Two filament ribbons glow beside a grid, and each grows about 0.35 mm when hot. This piece holds their upper ends, keeps them taut and returns their current, 3 A through one at a time.

It is fixed to a nickel-plated molybdenum rod, 1 mm thick, parallel to the gauge's axis at a radius of 12.7 mm. Heights are below the rod's tip. The ribbons stand 51.4° to either side of the rod. They are 0.9 mm wide, their outer faces are at a radius of 13.25 mm, and they end 1.7 mm below the tip. Stay below the rod's tip and within a radius of 16.5 mm. The grid is at 9.8 mm; keep off it.

Everything is in ultra-high vacuum, the ribbon ends are hot, and joints are spot welds. 1,500 a year.

Separate springs would add joints beside a hot filament, so I let the piece itself be the spring. It is cut from 0.15 mm molybdenum foil, which stays stiff when hot. At 1,500 a year a laser and small bending tools are enough.

A flat arc, 0.9 mm wide and spanning 120°, passes outside the rod and both ribbons. In the middle a stem 1.2 mm wide folds down and reaches 6 mm along the rod's outer side for its welds. At each ribbon an ear of the same width folds down against the outer face. Inside bends are 0.2 mm, more than one thickness.

The shape is drawn as it sits in service. The shop folds the stem 7° past that. The ears lie about 5 mm from the stem's bend, measured square to it, so the arms can follow 5 × tan 7° = 0.6 mm, more than the 0.35 mm of growth.

The part in build123d (millimetres):

```python
"""Yoke.

The origin lies on the gauge's axis, level with the arc's underside, 1.5 mm below the rod's tip.
X points to the rod, Z the way the rod's tip points.
"""

from build123d import *

PIN_CIRCLE_R = 12.7
PIN_STEP = 360 / 7
LEG_D = 1
RIBBON_T = 0.05
RIBBON_R = PIN_CIRCLE_R + LEG_D / 2
YOKE_T = 0.15
YOKE_W = 0.9
YOKE_SPAN = 120
YOKE_BEND = 0.2
YOKE_R = RIBBON_R + 0.45
TONGUE_W, STEM_L, EAR_L = 1.2, 6, 1.6
YOKE_TONGUES = [(0, RIBBON_R, STEM_L), (-PIN_STEP, RIBBON_R + RIBBON_T, EAR_L), (PIN_STEP, RIBBON_R + RIBBON_T, EAR_L)]  # angle, inner face, length

with BuildPart() as yoke:
    with BuildSketch():
        with BuildLine():
            CenterArc((0, 0), YOKE_R + YOKE_W / 2, -YOKE_SPAN / 2, YOKE_SPAN)
        trace(line_width=YOKE_W)
    extrude(amount=YOKE_T)
    for angle, face, length in YOKE_TONGUES:  # the stem lies on the rod, an ear on each ribbon
        with BuildSketch(Plane.XZ.rotated((0, 0, angle))):
            with BuildLine():
                middle = face + YOKE_T / 2
                FilletPolyline((YOKE_R + YOKE_W / 2, YOKE_T / 2), (middle, YOKE_T / 2), (middle, -length), radius=YOKE_BEND + YOKE_T / 2)
            trace(line_width=YOKE_T)
        extrude(amount=TONGUE_W / 2, both=True)

result = yoke.part
```
